This cover forms one half of a robot thumb's skin; its other half meets it at the thumb's mid-plane. Datum: the thumb's root axis at that plane, x toward the tip, y toward the pad, depth measured from the plane. Inside lies a drive, 6 mm deep on this side, from x -6.7 to 38.2 and y -9.3 to 14.2. Toward the root its corner away from the pad is cut off, in a slope from x 6 at y -9.3 to x 0.9 at y -4, and from there on it starts at y -4. A moving link arm runs beside it, out to a depth of 7.5 mm as far as x 23, and of 10.4 mm by x 33. The root shaft ends at a depth of 8.5 mm and is 3 mm across. A retaining ring on it, 6 mm across, reaches a depth of 7.6 mm. The drive's side has an M1.6 thread at x 11.5, y -6.6, where its taper brings it to a depth of 5.9 mm. A 1.6 mm tapping screw comes from the other half at x 14.5, y 17.9 and reaches 5.6 mm in. The drive's cable leaves on the pad side near x 5. Round the root the thumb swings in a recess of the palm, where this half may be 10 mm deep at most. It carries only handling loads, indoors; 2,000 a year.

Handling loads and a rounded outer form point to an injection moulding in PC-ABS, with a 1.2 mm wall, drawn square to the mid-plane.

The shell is 12 mm deep over the drive and sinks to 9 mm round the root, so that it can swing in the palm. There its inside is at 7.8 mm, which clears the link arm by 0.3 mm and the shaft's retaining ring by 0.2 mm. The root shaft is longer than that, so its end stands in a hole of 3.4 mm.

A boss reaches in to the drive's side for the M1.6 screw, with 1.1 mm of plastic under the head. It sits at y -6.6, away from the link's path. On the pad side a second boss has a 1.3 mm hole, 7.5 mm deep, in which the tapping screw cuts its own thread. This boss is round all the way to the skin, 3.7 mm across at the seam and 4.0 mm at the skin, so its own wall is 1.2 to 1.4 mm thick. A solid block 5.2 mm wide would be over four times the shell's wall, and would sink and hold voids. For the same reason the hole runs on 1.9 mm past the screw, which leaves 1.5 mm at its end. The cable leaves through the shell's open edge toward the root, and a notch in the seam trims the wall's corner beside it. The edge toward the tip is rounded by 0.9 mm.

The part in CadQuery (millimetres):

```python
"""Thumb rear shell. It is built on +z and mirrored at the end, so its depth from the mid-plane runs along -z."""

import math
import cadquery as cq

DRAFT = 0.6  # degrees, on castings and small mouldings
SHAFT_D = 3
HALF = 6
THUMB_WALL, THUMB_FLAT_HALF, THUMB_RIM_R = 1.2, 9, 0.9
THUMB_ROWS = [(-11, -4.2, 20.4, 12, 2.8), (-3, -8.7, 20.5, 12, 3.1), (5, -10.8, 20.6, 12, 3.9),
              (15, -11.1, 20.2, 12, 4.4), (27, -11.4, 16.9, 12, 4.2), (39, -11.4, 16.4, 12, 4.2)]  # x, y0, y1, half width, fullness
THUMB_SIDE = [(-9.8, 3, 6), (-6.2, -3.6, 4), (-6.2, -13), (35.5, -13), (36.7, -9.6, 2), (32.4, -4, 6), (33, 6.6, 8), (27, 17.5), (26, 23), (12.4, 23), (4.6, 14.2, 2)]
THUMB_CREASE = [(2, -16), (4, -4.4), (6.1, 2.2), (14, 9.4), (24, 14.5), (36, 19)]  # foot of the swell on each flank
THUMB_CROWN = [(15.5, -16), (15.8, -7.5), (17.5, -0.7), (23.5, 6.6), (29.5, 11.5), (38, 16.5)]  # its top
THUMB_SWELL = [(-0.12, 0), (0.15, 1.35), (0.55, 2.5), (1.2, 3.15)]  # its round: the way from foot to top, and the rise
THUMB_SIDE_SCREW = (11.5, -6.6)
THUMB_JOIN_SCREW = (14.5, 17.9)


def outline(points, plane):
    """A closed outline on the workplane with corners (a, b) or (a, b, radius)."""
    corners = [cq.Vector(*p[:2]) for p in points]
    for k, (point, here) in enumerate(zip(points, corners)):
        start = middle = end = here
        if len(point) == 3:
            u, v = (corners[k - 1] - here).normalized(), (corners[(k + 1) % len(corners)] - here).normalized()
            half = math.acos(u.dot(v)) / 2
            start, end = here + u * (point[2] / math.tan(half)), here + v * (point[2] / math.tan(half))
            middle = here + (u + v).normalized() * (point[2] / math.sin(half) - point[2])
        plane = plane.lineTo(start.x, start.y) if k else plane.moveTo(start.x, start.y)
        if len(point) == 3:
            plane = plane.threePointArc((middle.x, middle.y), (end.x, end.y))
    return plane.close()


def peg(at, d, length, draft=0.0):
    """A round upright pin that narrows by the draft."""
    if draft:
        return cq.Solid.makeCone(d / 2, max(d / 2 - length * math.tan(math.radians(draft)), 0), length, cq.Vector(*at))
    return cq.Solid.makeCylinder(d / 2, length, cq.Vector(*at))


def section(x, y0, y1, high, n, slope, knots):
    """The outline across X at x: y0 to y1 wide at mid height, high to each side of it. n: 2 an ellipse, 6 nearly square."""
    y, half, edges = (y0 + y1) / 2, (y1 - y0) / 2, []
    lean = min(slope * high, 0.6 * half)
    turns = [k * math.pi / 400 for k in range(401)]
    rise = [abs(math.sin(t)) ** (2 / n) if 0 < k < 400 else 0 for k, t in enumerate(turns)]
    for z in (high, -high):
        fine = [(x, y + (half - lean * r) * math.copysign(abs(round(math.cos(t), 12)) ** (2 / n), math.cos(t)), z * r) for t, r in zip(turns, rise)]
        run = [0]
        for a, b in zip(fine, fine[1:]):
            run.append(run[-1] + math.dist(a, b))
        inner = []
        for k in range(1, knots):
            s = run[-1] * k / knots
            i = sum(r <= s for r in run) - 1
            inner.append(tuple(a + (b - a) * (s - run[i]) / (run[i + 1] - run[i]) for a, b in zip(fine[i], fine[i + 1])))
        ways = [cq.Vector(0, -lean, way * z).normalized() * (run[-1] / knots) for way in (1, -1)]
        edges.append(cq.Edge.makeSpline([cq.Vector(*p) for p in (fine[0], *inner, fine[-1])], tangents=ways,
                                        parameters=[float(k) for k in range(knots + 1)], scale=False))
    return cq.Wire.assembleEdges(edges)


def even(rows, count):
    """Rows at even steps, on curves that pass through the given ones and never overshoot them."""
    steps = [math.hypot(b[0] - a[0], max(abs(v - u) for u, v in zip(a[1:4], b[1:4]))) for a, b in zip(rows, rows[1:])]
    rates = [[(v - u) / h for u, v in zip(a, b)] for a, b, h in zip(rows, rows[1:], steps)]
    slopes = [rates[0], *([2 * p * q / (p + q) if p * q > 0 else 0 for p, q in zip(a, b)] for a, b in zip(rates, rates[1:])), rates[-1]]
    out = []
    for i in range(count):
        s, k = i * sum(steps) / (count - 1), 0
        while k < len(steps) - 1 and s > steps[k]:
            s, k = s - steps[k], k + 1
        t, h = s / steps[k], steps[k]
        out.append(tuple((1 + 2 * t) * (1 - t) ** 2 * a + t * (1 - t) ** 2 * h * p + t * t * (3 - 2 * t) * b + t * t * (t - 1) * h * q
                         for a, b, p, q in zip(rows[k], rows[k + 1], slopes[k], slopes[k + 1])))
    return out


def body(rows, wall=0.0, count=20, knots=12):
    """A smooth solid along X through rows (x, y0, y1, half width, n). With wall: the body that lies so far inside it."""
    def rate(k, i):
        a, b = rows[max(k - 1, 0)], rows[min(k + 1, len(rows) - 1)]
        return (b[i] - a[i]) / (b[0] - a[0])

    rows = [(r[0], *(r[i] + wall * math.hypot(1, rate(k, i)) * (1 if i == 1 else -1) for i in (1, 2, 3)), r[4]) for k, r in enumerate(rows)]
    rows[0] = (rows[0][0] - bool(wall), *rows[0][1:])
    rows = even(rows, count)
    steep = [min(math.hypot(1, max(abs(rate(k, 1)), abs(rate(k, 2)))), 4) for k in range(count)]
    return cq.Solid.makeLoft([section(*r, math.tan(math.radians(1.2)) * s, knots) for r, s in zip(rows, steep)])


def thumb_flank(wall):
    """What is taken off each side at the root, so that the thumb can swing in the recess."""
    def rim(way, rise):
        z = THUMB_FLAT_HALF + rise - wall
        points = [cq.Vector(*a, z) * (1 - way) + cq.Vector(*b, z) * way for a, b in zip(THUMB_CREASE, THUMB_CROWN)]
        corners = [points[-1], cq.Vector(36, 30, z), cq.Vector(-20, 30, z), cq.Vector(-20, -16, z), points[0]]
        return cq.Wire.assembleEdges([cq.Edge.makeSpline(points), *(cq.Edge.makeLine(a, b) for a, b in zip(corners, corners[1:]))])

    return cq.Solid.makeLoft([rim(*step) for step in THUMB_SWELL])


def thumb_skin(wall=0.0):
    return cq.Workplane(obj=body(THUMB_ROWS, wall, count=8, knots=14)).cut(thumb_flank(wall))


def thumb_lead_notch():
    return outline([(0, -1), (10.5, -1), (10.2, 3.6, 1.5), (0, 3.6)], cq.Workplane("XZ", origin=(0, 19, 0))).extrude(5, both=True)


def thumb_half_shell():
    x, y = THUMB_JOIN_SCREW
    side = outline(THUMB_SIDE, cq.Workplane("XY", origin=(0, 0, -1))).extrude(14, taper=1)
    walls = side.shells().val()

    def on_rim(edge):
        """Whether the edge runs where the side outline cuts the skin, at the tip end."""
        middle = edge.positionAt(0.5)
        if middle.x < x or middle.z < 0.1:
            return False
        upright = abs(edge.endPoint().z - edge.startPoint().z) > 0.999 * edge.Length()
        return not upright and walls.distance(cq.Vertex.makeVertex(*middle.toTuple())) < 0.005

    upper = cq.Workplane("XY", origin=(15, 0, 0.02)).box(100, 100, 20, centered=(True, True, False))
    shell = thumb_skin().intersect(upper).intersect(side)
    shell = shell.edges().filter(on_rim).fillet(THUMB_RIM_R)
    hollow = (
        thumb_skin(THUMB_WALL)
        .cut(peg((*THUMB_SIDE_SCREW, HALF - 0.1), 5.3, 8, -1))
        .cut(peg((x, y, -1), 3.7, 10, -1))
    )
    return (
        shell.cut(hollow)
        .cut(thumb_lead_notch())
        .cut(peg((0, 0, HALF), SHAFT_D + 0.4, 5, -1))
        .cut(peg((*THUMB_SIDE_SCREW, 5), 1.8, 3))
        .cut(peg((*THUMB_SIDE_SCREW, HALF + 1), 3.3, 6, -1))
    )


result = (
    thumb_half_shell()
    .cut(peg((*THUMB_JOIN_SCREW, 0), 1.3, 7.5, DRAFT))  # runs on past the screw, so that the boss has no thick end
    .mirror("XY")
)
```
